A robot hangs by two webbing straps from a hanger on a power line. At the hanger each strap is folded round three cross pins between two steel plates.

Requirements for the pin:
- Plates 40 mm apart, drawn together by an M4 screw through each pin; the pin keeps their distance.
- Webbing 38 mm wide and 0.6 mm thick, which must not be cut or chafed.
- The nearest other pin's axis is 16.3 mm away, with webbing between.
- If one strap takes everything, it pulls with 410 N.
- Outdoors, with damp webbing lying on it for weeks.
- The hanger is flown up by a drone, so weight counts.
- Six per robot, 240 a year.

Damp webbing and a steel screw would corrode a plain steel pin, and rust would saw at the fibres. I take stainless 303, which turns well, and tumble and passivate it so that the surface is smooth.

The pin is a tube, 40 mm long, with a 4.5 mm bore for the M4 screw. Its outside is the 7.94 mm of the bar, 13 times the webbing's thickness, so the fold is gentle. To the next pin 8.3 mm stay free for the webbing.

As a beam between the plates, with 410 N spread along it, the tube sees 410 x 40 / 8 = 2,050 N mm. Its section modulus is 44 mm³, which gives 47 MPa. A full wrap would double that to 93 MPa, still well under yield, without counting the screw inside. Each pin weighs about 11 g.

The part in CadQuery (millimetres):

```python
"""Strap pin."""

import cadquery as cq

BAR_8 = 7.938
CLEAR = {3: 3.4, 4: 4.5, 5: 5.5, 6: 6.6, 8: 9}
HOOK_GAP = 40

d = BAR_8
bore = CLEAR[4]
length = HOOK_GAP

result = cq.Workplane("XY").circle(d / 2).circle(bore / 2).extrude(length)
```
